- Sits under a servo of a snake robot. It supports the upper ends of two wheel springs, limits both wheel arms, and protects the belly and an unused socket.
- Datum: the servo's output axis, across the robot; x rearward, y right, z up.
- Servo: underside at z = −14.25, sides at y = ±17, M2.5 threads below at x = 4, y = ±6. The socket spans x = 11.5 to 23.5.
- Arms: pivots at x = 32, z = −11. Each bar reaches from 3 mm above to 4.5 mm below its centreline, lies at |y| = 21.2 to 29, and swings from 2° to 21° upward.
- Springs: 3.1 mm across, at y = ±24.2. Lower end at x = 17.6, z = −9.0, leaning 17.4° rearward; 9.3 mm long at rest, 4.5 mm at full lift, 9 N.
- A wheel can push up with 16 N, 31 mm ahead of the pivot.
- The joint ahead turns ±90°: its cheeks fill 11.5 mm round the axis, and its end passes 19.75 mm from it. Over the last 3 mm before that end the cheeks widen to 14.5 mm either side of their centreline.
- A frame foot starts at x = 24.
- The belly slides over square edges. 20 a year.

One piece can do all these jobs because they surround the same few millimetres of servo. The base is a skid down to z = −18.9, which clears the turning joint by 0.85 mm. It covers the socket, and its front rises at 25° to ride over an edge. Two M2.5 screws hold it, with their button heads (4.7 mm across, 1.4 mm high) sunk in counterbores 1.45 mm deep. The skid starts at x = −7.5, so that the ramp ends at x = 1.6, just ahead of the heads. From a start at x = −5 the ramp would run on to x = 4.1 and cut away the front of each counterbore; a head would then stand 0.5 mm out of the ramp and could catch on an edge.

On each side a post stands 0.2 mm off the servo and carries a ledge over the arm. A flared pocket in the ledge takes the spring's upper end at x = 20.3, z = −0.1. The opening below is cut to the arm's outline at both ends of its swing, so ledge and foot become flat stops. The ledges start at x = 13, behind the joint's cheeks.

The load tries to peel the ledges off the base. I print it solid in PETG on its rear face, so that the beads run from the base round into the ledges.

The part in FreeCAD (millimetres):

```python
"""Spring saddle. A skid under a pitch servo, which covers its unused lower socket. On each side a ledge takes the spring, and a foot stops the arm from dropping."""

import FreeCAD as App
import Part
from FreeCAD import Vector
from math import asin, atan2, cos, degrees, radians, sin, tan

SERVO_W = 28.5
SERVO_T = 34
SERVO_SIDE = SERVO_W / 2
SERVO_FACE = SERVO_T / 2
MOUNT_FRONT = 4
MOUNT_HALF = 6
CORNER_REAR = 32
CORNER_HALF = 11
WALL, LEAD_IN, PLAY = 3.2, 0.5, 0.2
M25_CLEAR = 2.7
FOOT_TOP = SERVO_SIDE + WALL
BELLY_RAMP = 25  # degrees: the skid's front rides up on an edge
ARM_L = 31
ARM_TOP = 3
ARM_UNDER = -4.5
ARM_OUTER = 29
ARM_REST = 2
WHEEL_TRAVEL = 10
ARM_BUMP = degrees(asin(sin(radians(ARM_REST)) + WHEEL_TRAVEL / ARM_L))
SPRING_FITTED = 9.3
SPRING_X, SPRING_Y, SPRING_SEAT = -14.5, 24.2, 1.5
POCKET_D, POCKET_MOUTH_D, POCKET_L = 3.4, 4.4, 4
SPRING_LEAN = degrees(atan2(SPRING_SEAT, -SPRING_X)) + (ARM_REST + ARM_BUMP) / 2
SADDLE_FRONT, LEDGE_FRONT, LEDGE_REAR, POST_OUTER = -7.5, 13, 23.5, 20.6  # the ramp ends ahead of the screw heads
LEDGE_UNDER, LEDGE_TOP, LEDGE_OUTER, LEDGE_CORNER = -2, 4.5, 27.5, 2
SKID_UNDER, SKID_HALF, SKID_NOSE_HALF, SKID_LIP, SKID_SINK_D = -18.9, 16, 10, 0.4, 5.2
PIVOT = App.Placement(Vector(CORNER_REAR, 0, -CORNER_HALF), App.Rotation())


def prism(points, direction):
    """The closed outline through the points, extruded along the direction."""
    return Part.Face(Part.makePolygon(points + points[:1])).extrude(direction)


def across(points, start, end):
    """An outline in x and z, extruded from one y to another."""
    return prism([Vector(x, start, z) for x, z in points], Vector(0, end - start, 0))


def spring_axis(lift=0):
    """The spring's lower end and its line, in the frame of an arm that is lifted so far from its rest."""
    return App.Placement(Vector(SPRING_X, SPRING_Y, SPRING_SEAT),
                         App.Rotation(Vector(0, 1, 0), SPRING_LEAN - ARM_REST - lift))


def on_arm(x, z, angle):
    return x, (CORNER_REAR - x) * tan(radians(angle)) + z / cos(radians(angle)) - CORNER_HALF


base, lip = -FOOT_TOP, -SERVO_SIDE - SKID_LIP

skid = across([(SADDLE_FRONT, -SERVO_SIDE), (SADDLE_FRONT, lip),
               (SADDLE_FRONT + (lip - SKID_UNDER) / tan(radians(BELLY_RAMP)), SKID_UNDER),
               (LEDGE_REAR, SKID_UNDER), (LEDGE_REAR, -SERVO_SIDE)], -SKID_HALF, SKID_HALF)
plan = prism([Vector(x, y, 0) for x, y in [
    (SADDLE_FRONT, 0), (LEDGE_REAR, 0), (LEDGE_REAR, SKID_HALF),
    (MOUNT_FRONT, SKID_HALF), (SADDLE_FRONT, SKID_NOSE_HALF)]], Vector(0, 0, SKID_UNDER))
skid = skid.common(plan)

ledge = prism([Vector(LEDGE_FRONT, y, z) for y, z in [
    (0, SKID_UNDER), (SKID_HALF, SKID_UNDER), (LEDGE_OUTER, base), (LEDGE_OUTER, LEDGE_TOP - LEDGE_CORNER),
    (LEDGE_OUTER - LEDGE_CORNER, LEDGE_TOP), (SERVO_FACE + PLAY + LEAD_IN, LEDGE_TOP), (SERVO_FACE + PLAY, LEDGE_TOP - 1),
    (SERVO_FACE + PLAY, -SERVO_SIDE), (0, -SERVO_SIDE)]], Vector(LEDGE_REAR - LEDGE_FRONT, 0, 0))
saddle = skid.fuse(ledge).removeSplitter()

# a second ramp beside the skid, which also clears the wide roots of the turning joint's cheeks
ramp = across([(LEDGE_FRONT, base), (LEDGE_FRONT, SKID_UNDER),
               (LEDGE_FRONT + (base - SKID_UNDER) / tan(radians(BELLY_RAMP)), SKID_UNDER)], SKID_HALF, LEDGE_OUTER)
saddle = saddle.cut(ramp)

# the room that the arm swings in
knee = CORNER_REAR - (LEDGE_UNDER - on_arm(CORNER_REAR, ARM_TOP, ARM_BUMP)[1]) / tan(radians(ARM_BUMP))
room = across([on_arm(LEDGE_FRONT, ARM_UNDER, ARM_REST), on_arm(LEDGE_REAR, ARM_UNDER, ARM_REST), (LEDGE_REAR, LEDGE_UNDER),
               (knee, LEDGE_UNDER), on_arm(LEDGE_FRONT, ARM_TOP, ARM_BUMP)], POST_OUTER, ARM_OUTER)
saddle = saddle.cut(room)

pocket = Part.makeCone(POCKET_MOUTH_D / 2, POCKET_D / 2, POCKET_L, Vector(0, 0, SPRING_FITTED - POCKET_L))
at_rest = PIVOT * App.Placement(Vector(0, 0, 0), App.Rotation(Vector(0, 1, 0), ARM_REST))
saddle = saddle.cut(pocket.transformed((at_rest * spring_axis()).toMatrix()))

mount = Vector(MOUNT_FRONT, MOUNT_HALF, SKID_UNDER)
saddle = saddle.cut(Part.makeCylinder(M25_CLEAR / 2, 2 * WALL, mount))
saddle = saddle.cut(Part.makeCylinder(SKID_SINK_D / 2, base - SKID_UNDER, mount))

result = saddle.fuse(saddle.mirror(Vector(0, 0, 0), Vector(0, 1, 0))).removeSplitter()
Part.show(result)
```
